The robot's telescope, a 35 mm square tube, is carried above a 45 mm square beam by two identical supports, 146 mm apart. We build 200 a year.

Datum: the beam's centre, seen from behind. The tube's centre is 73 mm above it. The beam has M5 threads in both sides, 12 mm above and below its centre. An M8 hand knob from above must lock the tube; its tip enters a hole in the tube's top.

To the left, each support also offers a place for accessories: two 9 mm bores, 24 mm apart and level with the beam's threads, centred 65 mm out, with an M4 thumb screw on the upper one. An M12 cable socket sits 42 mm out and 37 mm up.

With the telescope out and loaded, the tube pushes one support up with 750 N and the other down with 850 N. Beam and tube are extrusions, not machined to width, with corner radii of 3 mm and 2 mm. The beam is painted.

Beam, tube, socket and accessory post lie in one plane, so the support is a profile milled from 18 mm plate, in 6061-T6.

Two legs straddle the beam with a gap of 45.6 mm, and the bridge between them rests on its top. The pocket for the tube is 35.4 mm wide, with round reliefs so that the extrusion's corners don't bind.

The gap is sized for the widest beam. An extrusion of 45 mm may come out 0.3 mm wide, and paint adds 0.15 mm: 45.45 mm. A gap of 45.3 mm would be 0.15 mm too tight for that; 45.6 mm leaves 0.15 mm of play. A beam that is 0.3 mm narrow leaves 0.75 mm. Shims between legs and beam fill the play before the screws are tightened, so that these don't bend the legs.

The roof over the tube is the hardest-worked place. It is 10 mm thick and weakened by the knob's M8 thread. 750 N in the middle of 35.4 mm gives 6.6 N m on a section of 10 x 10 mm: about 39 MPa. The same push shears the four M5 screws with 190 N each.

The knob's own clamp also loads the roof. A firm hand turns it with some 3 N m, and 3 / (0.2 x 0.008) gives about 1900 N. At worst both add up to 2650 N, which gives 23.5 N m and about 140 MPa. 6061-T6 yields at 240 MPa or more, so the roof holds.

A shelf to the left takes the cable socket and ends in a 14 mm wide post for accessories. Its 9 mm bores lie in line with the beam's screws on that side. An 8.5 mm screw head passes them, so they are also the way in for the driver. The inner corner between the shelf's underside and the left leg has a radius of 4 mm, like the corner at the post, since no end mill can cut it sharp.

A window under the pocket saves weight.

CAD program (CadQuery, mm):

```python
"""Saddle. Straddles the beam, holds the telescope under its knob and carries an accessory post.
z = 0 lies 45 mm under the beam's centre; x points to the robot's tail and -y to its left."""

import cadquery as cq

TUBE_PLAY = 0.4
WORM_A = 45  # the height of the beam's centre
BEAM = (45, 45, 3)
BEAM_Y = BEAM[0] / 2
SADDLE_T = 18
SADDLE_TOP = 146
SADDLE_SCREW_Z = (33, 57)
OUTRIGGER = (-42, 82)
BOOM_Z = 118
OUTER_TUBE = (35, 35, 2)
CLEAR = {3: 3.4, 4: 4.5, 5: 5.5, 6: 6.6, 8: 9}


def panel(width, zs, r):
    """A block through the saddle's thickness with rounded corners."""
    return (
        cq.Workplane("XY")
        .box(SADDLE_T, width, zs[1] - zs[0])
        .edges("|X")
        .fillet(r)
        .translate((0, 0, sum(zs) / 2))
    )


half, top, (socket_y, shelf) = OUTER_TUBE[0] / 2, WORM_A + BEAM_Y, OUTRIGGER
fork = BEAM_Y + 0.3  # a wide beam and its paint take up to 0.225 of this play; shims fill the rest

# (y, z) or (y, z, corner radius)
corners = [
    (fork, 25),
    (BEAM_Y + 4, 25),
    (BEAM_Y + 4, shelf, 6),
    (half + 4, 96, 6),
    (half + 4, SADDLE_TOP - 5, 4),
    (8, SADDLE_TOP, 4),
    (-8, SADDLE_TOP, 4),
    (-half - 4, SADDLE_TOP - 5, 4),
    (-half - 4, shelf, 6),
    (-72, shelf, 8),
    (-72, 20, 4),
    (-58, 20, 4),
    (-58, shelf - 9, 4),
    (-BEAM_Y - 4, shelf - 9, 4),
    (-BEAM_Y - 4, 25),
    (-fork, 25),
    (-fork, top, 3),
    (fork, top, 3),
]
body = cq.Workplane("YZ").polyline([c[:2] for c in corners]).close().extrude(SADDLE_T / 2, both=True)
for y, z, *r in corners:
    if r:
        body = body.edges(cq.selectors.NearestToPointSelector((0, y, z))).fillet(r[0])

body = body.cut(panel(2 * half + TUBE_PLAY, (BOOM_Z - half, BOOM_Z + half + TUBE_PLAY), 3))
reliefs = (
    cq.Workplane("YZ", origin=(0, 0, BOOM_Z))
    .rect(2 * (half - 2), 2 * (half - 2), forConstruction=True)
    .vertices()
    .circle(6 / 2)
    .extrude(SADDLE_T / 2, both=True)
)
body = body.cut(reliefs)  # corner reliefs
body = body.cut(panel(2 * 15, (top + 6, BOOM_Z - half - 6), 5))

body = body.cut(cq.Workplane("XY", origin=(0, 0, SADDLE_TOP)).circle(8 / 2).extrude(-12))
body = body.cut(cq.Workplane("XY", origin=(0, socket_y, shelf)).circle(12 / 2).extrude(-9))

screws = [(0, z) for z in SADDLE_SCREW_Z]
body = body.cut(
    cq.Workplane("XZ", origin=(0, -BEAM_Y - 4, 0)).pushPoints(screws).circle(CLEAR[5] / 2).extrude(-(BEAM[0] + 8))
)
# accessory seats, and the driver's way to the screws
body = body.cut(cq.Workplane("XZ", origin=(0, -72, 0)).pushPoints(screws).circle(9 / 2).extrude(-14))
body = body.cut(
    cq.Workplane("YZ", origin=(-SADDLE_T / 2, -65, SADDLE_SCREW_Z[1])).circle(4 / 2).extrude(SADDLE_T / 2)
)

result = body
```
